After each pull on a door handle, a flat lever in the latch must swing back, and this spring does it. Take the axis of an 11 mm plastic boss as origin and the floor round it as z 0. The lever lies from z 13.2 to 15.1 and pivots at (−36.5, −1). Its edge, facing +y, passes (−12.5, −4.05) and must be pushed toward −y with at least 5 N at rest; it moves about 7 mm against the spring in a 17° pull. The fixed end can bear on a second boss, 13.4 mm across, at (19, −1.5). A cover lies at z 20.1. The spring's end must never slip under the lever. The latch is greased, damp at times, and built 300,000 times a year.

The boss offers a seat for a torsion spring, which needs no room beyond the coil and two legs. I use 1.2 mm spring wire, coiled to a mean diameter of 13.6 mm. Winding it to its rest position draws that in to 13.2 mm, and 12 mm inside still clears the boss.

About 9.2 close turns stand 12.7 mm high. They fill the space from the floor to 0.5 mm under the lever, so the coil can't sink or tilt and let its end dip.

The rate is 206,000 × 1.2⁴ / (64 × 13.2 × 9.2) = 55 Nmm per radian. Wound 90° at rest, it gives 86 Nmm, or about 6.9 N at the lever's edge, 12.5 mm from the axis.

The upper leg is cranked 6.5 mm upward and passes the lever's edge, with about 3.5 mm standing above it. The lower leg reaches past the side of the second boss. The wire is coiled left-handed on a wire former and coated with zinc flake.

CAD program (FreeCAD, mm):

```python
"""Return spring, drawn as it sits in the latch with the lever at rest, so already wound 90 degrees.

It is coiled with its upper leg 90 degrees further anticlockwise, seen from above, which leaves about 8.9 turns.
The origin is on the first boss's axis, at the middle of the top turn's wire, 12.1 mm above the floor.
"""

from math import acos, atan2, cos, degrees, radians, sin, sqrt

import FreeCAD as App
import Part
from FreeCAD import Vector


def polar(r, angle):
    return Vector(r * cos(radians(angle)), r * sin(radians(angle)), 0)


pawl_at = Vector(36.5, 1, 0)
mounts = [Vector(-26.5, 22.5, 0), Vector(-26.5, -10, 0), Vector(55.5, -0.5, 0)]
return_hook, return_wire = Vector(24, -2.45, 0), 1.2
mount_boss_d = 13.4
coil_r = 6.6


def leg_on_boss(way, wire):
    """The tip of a spring's leg that crosses from its coil to the side of the second boss, whose axis lies at way."""
    reach = coil_r + (mount_boss_d + wire) / 2
    angle = degrees(atan2(way.y, way.x) - acos(reach / way.Length))
    return polar(coil_r, angle) + polar(sqrt(way.Length**2 - reach**2) + 2.5, angle + 90)


return_coil = dict(r=coil_r, turns=9, wire=return_wire, pitch=-1.25, first=return_hook - pawl_at,
                   last=leg_on_boss(mounts[2] - pawl_at, return_wire), end=6.5)


def winding(r, turns, first, last):
    """Where a torsion spring's coil begins and how far it winds, so that its legs reach first and last."""
    start = degrees(atan2(first.y, first.x) + acos(r / first.Length))
    return start, 360 * turns + (degrees(atan2(last.y, last.x) - acos(r / last.Length)) - start) % 360


def torsion_spring(r, turns, wire, pitch, first, last, end):
    """A spring that winds down from its first leg, whose tip is bent up by end."""
    start, angle = winding(r, turns, first, last)
    up = Vector(0, 0, 1)
    helix = Part.makeHelix(-pitch, -pitch * angle / 360, r)
    coil = helix.mirror(Vector(0, 0, 0), up).rotated(Vector(0, 0, 0), up, start).Edges[0]
    root, tail = coil.valueAt(coil.FirstParameter), coil.valueAt(coil.LastParameter)

    # the first leg, from its upturned tip round the bend to the coil
    bend = 2 * wire
    knee = Vector(first.x, first.y, root.z)
    along = (root - knee).normalize()
    tip = knee + up * end
    bend_top = knee + up * bend
    bend_middle = knee + (up + along) * (bend * (1 - sqrt(0.5)))
    bend_foot = knee + along * bend

    path = Part.Wire([
        Part.makeLine(tip, bend_top),
        Part.Arc(bend_top, bend_middle, bend_foot).toShape(),
        Part.makeLine(bend_foot, root),
        coil,
        Part.makeLine(tail, Vector(last.x, last.y, tail.z)),
    ])
    section = Part.Wire([Part.makeCircle(wire / 2, tip, up)])
    return path.makePipeShell([section], True, False)


result = torsion_spring(**return_coil)
Part.show(result)
```
